Four part holders travel in quarter turns under a slide, a probe and a robot's hand. The rotating part that carries them is to be designed.

- Drive below: output flange 52 mm across, with a central spigot 20 mm across and 8 mm high, and three M5 threads on a 36 mm circle. The M5 x 18 screws also pass a 2 mm cover plate on top.
- Holders above: 62 mm across, centred 125 mm from the axis, every 90 degrees. Each is fixed from below by two M4, 53 mm apart, on a line turned 45 degrees anticlockwise from the radius, seen from above.
- The probe can press down on a holder with 100 N.
- Turning speed 90 degrees a second; the drive gives 4 N m.
- Yearly need: 100.

A flat disc answers this: aluminium 5052, 8 mm thick, laser cut, its holes drilled in a jig, then anodised.

The holders reach out to 125 + 31 = 156 mm, so a diameter of 320 mm supports them fully with 4 mm to spare. The 20.2 mm bore drops over the drive's spigot and centres the disc. Three 5.5 mm holes take the drive's screws, and eight of 4.5 mm take those of the holders.

The probe's 100 N acts 99 mm outside the flange's edge. Even if only a strip as wide as the flange carried it, the stress would be 9,900 / (52 x 8² / 6) = 18 MPa, far below what the alloy bears. The disc weighs about 1.7 kg, which the 4 N m drive turns easily at this speed.

The part in FreeCAD (millimetres):

```python
"""Index disc."""

import math
import FreeCAD as App
import Part
from FreeCAD import Vector

CLEAR = {3: 3.4, 4: 4.5, 5: 5.5, 6: 6.6, 8: 9, 10: 11}


def polar(radius, angle):
    return radius * math.cos(math.radians(angle)), radius * math.sin(math.radians(angle))


def circle_of(pcd, count, start=0):
    return [polar(pcd / 2, start + 360 * k / count) for k in range(count)]


def grid(xs, ys):
    return [(x, y) for y in ys for x in xs]


def both(size):
    return -size, size


DISC_D = 320
DISC_T = 8
NEST_R = 125
NEST_BOLT = 26.5


def cut(piece, *groups):
    """Makes each group of holes in the piece that is being built."""
    drills = [
        Part.makeCylinder(d / 2, depth, Vector(x, y, DISC_T - depth))
        for points, d, depth in groups
        for x, y in points
    ]
    return piece.cut(drills)


NEST_PLACES = [
    App.Placement(Vector(0, 0, 0), App.Rotation(Vector(0, 0, 1), 90 * k))
    * App.Placement(Vector(*polar(NEST_R, 135), 0), App.Rotation())
    for k in range(4)
]  # the first lies under the slide, with its +y toward it
NEST_BOLTS, DISC_BOLTS = grid(both(NEST_BOLT), (0,)), circle_of(36, 3)
NEST_FIXINGS = [tuple(place.multVec(Vector(x, y, 0)))[:2] for place in NEST_PLACES for x, y in NEST_BOLTS]
DISC_HOLES = ((NEST_FIXINGS, CLEAR[4], DISC_T), (DISC_BOLTS, CLEAR[5], DISC_T))


def make_index_disc():
    disc = Part.makeCylinder(DISC_D / 2, DISC_T)
    disc = disc.cut(Part.makeCylinder(10.1, DISC_T))
    return cut(disc, *DISC_HOLES)


result = make_index_disc()
Part.show(result)
```
